Fitters take this lid off a motor's terminal box to connect cables, then close it again against hosing (IP65).

Datum is the centre of the box's rim, which is flat, 97 x 109 mm less 0.8 milled off one long side, with R4 corners. The mouth inside it lies within 90 x 102 mm. Four M4 threads lie in the rim's corners at 88 x 100 mm; the screws have 7 mm cylindrical heads. A flat gasket, 2 mm thick, is stuck to the lid and runs inside the screws. It must always end up 1.6 mm thick, however hard someone tightens. Wires and plugs need 10 mm of free height above the lid's seating face.

The lid may rise 28 mm above the rim. It has to be earthed through the joint, and may be knocked or leaned on. 5,000 a year, one per motor.

The lid is a shallow shell, die-cast in A380, drilled in a jig and painted. No face needs machining.

A flat rim, 3 mm thick and 97 x 109 mm, backs the gasket. Inside it a crown rises to 14 mm with a 2.5 mm top, which leaves 11.5 mm for the wires. Its sides slope by 6°, so it leaves the die easily.

The crown's corners are cut back round the screws. The heads sit on the low rim with 1.5 mm to spare at the side, and M4 x 12 screws are long enough.

Four pads, 7.2 mm in diameter and 1.6 high, stand under the corners. They meet the box's rim and stop the gasket at a 20% squeeze. Left free of paint, they also earth the lid, but only if the box's rim is bare where they land: it must be masked there when the box is painted.

The model, in CadQuery:

```python
"""Box lid. The origin is the middle of its underside, 1.6 mm above the box's rim; z points away from the box."""

import math
import cadquery as cq

CORE_DRAFT = 2  # degrees; the rim's edge and the pads lean in by twice this
CLEAR = {3: 3.4, 4: 4.5, 5: 5.5, 6: 6.6}
BOX_L = 96
BOX_W = 108
BOX_R = 4
BOX_WALL = 3.5
BOX_SCREWS = (BOX_L - 8, BOX_W - 8)
BOX_FLARE = 1  # the rim is so much wider than the foot
BOX_LID_RIM, BOX_LID_H, BOX_LID_WALL, CROWN_DRAFT = 3, 14, 2.5, 6
GASKET_GAP = 1.6
PAD_D = 7.2


def corners(size, at=(0, 0)):
    return [(at[0] + i * size[0] / 2, at[1] + j * size[1] / 2) for i, j in ((1, 1), (-1, 1), (-1, -1), (1, -1))]


def lean(height, angle):
    return height * math.tan(math.radians(angle))


def notched(size, screws, boss_r, blend):
    """A rectangle with its four corners left out round screw bosses."""
    a, b, c, d = size[0] / 2, size[1] / 2, screws[0] / 2 - boss_r, screws[1] / 2 - boss_r
    half = [(a, -d), (a, d), (c, d), (c, b), (-c, b), (-c, d)]
    points = half + [(-x, -y) for x, y in half]
    inner = cq.selectors.BoxSelector((-c - 0.1, -d - 0.1, -1), (c + 0.1, d + 0.1, 1))
    return (
        cq.Sketch()
        .polygon(points + points[:1])
        .vertices(">X or <X or >Y or <Y")
        .fillet(blend)
        .reset()
        .vertices(inner)
        .fillet(min(boss_r - 1, a - c - blend - 0.5))
        .reset()
    )


BOX_RIM = (BOX_L + BOX_FLARE, BOX_W + BOX_FLARE)
BOX_MOUTH = (BOX_RIM[0] - 2 * BOX_WALL, BOX_RIM[1] - 2 * BOX_WALL)
CROWN_NOTCH = 5
LID_PADS = (BOX_RIM[0] - 2 * BOX_R, BOX_RIM[1] - 2 * BOX_R)


def pad():
    return cq.Solid.makeCone(
        PAD_D / 2 - lean(GASKET_GAP, 2 * CORE_DRAFT), PAD_D / 2, GASKET_GAP, cq.Vector(0, 0, -GASKET_GAP)
    )


def box_lid_hollow():
    profile = notched([s - 1 for s in BOX_MOUTH], BOX_SCREWS, CROWN_NOTCH + 2, 3)
    return cq.Workplane("XY").placeSketch(profile).extrude(BOX_LID_H - BOX_LID_WALL, taper=CROWN_DRAFT)


def box_lid_casting():
    rim = (
        cq.Workplane("XY")
        .placeSketch(cq.Sketch().rect(*BOX_RIM).vertices().fillet(BOX_R).reset())
        .extrude(BOX_LID_RIM, taper=2 * CORE_DRAFT)
    )
    crown = (
        cq.Workplane("XY", origin=(0, 0, BOX_LID_RIM))
        .placeSketch(notched([s + 3 for s in BOX_MOUTH], BOX_SCREWS, CROWN_NOTCH, 4))
        .extrude(BOX_LID_H - BOX_LID_RIM, taper=CROWN_DRAFT)
    )
    ceiling = BOX_LID_H - BOX_LID_WALL
    ceiling_edges = cq.selectors.BoxSelector(
        (-BOX_L, -BOX_W, ceiling - 0.01), (BOX_L, BOX_W, ceiling + 0.01)
    )
    pads = cq.Workplane("XY").pushPoints(corners(LID_PADS)).eachpoint(lambda loc: pad().moved(loc), True)
    return (
        rim.union(crown)
        .faces(">Z")
        .edges()
        .fillet(2)
        .cut(box_lid_hollow())
        .edges(ceiling_edges)
        .fillet(1)
        .union(pads)
    )


holes = (
    cq.Workplane("XY", origin=(0, 0, -GASKET_GAP - 1))
    .pushPoints(corners(BOX_SCREWS))
    .circle(CLEAR[4] / 2)
    .extrude(BOX_LID_H)
)
lid = box_lid_casting().cut(holes)

result = lid
```
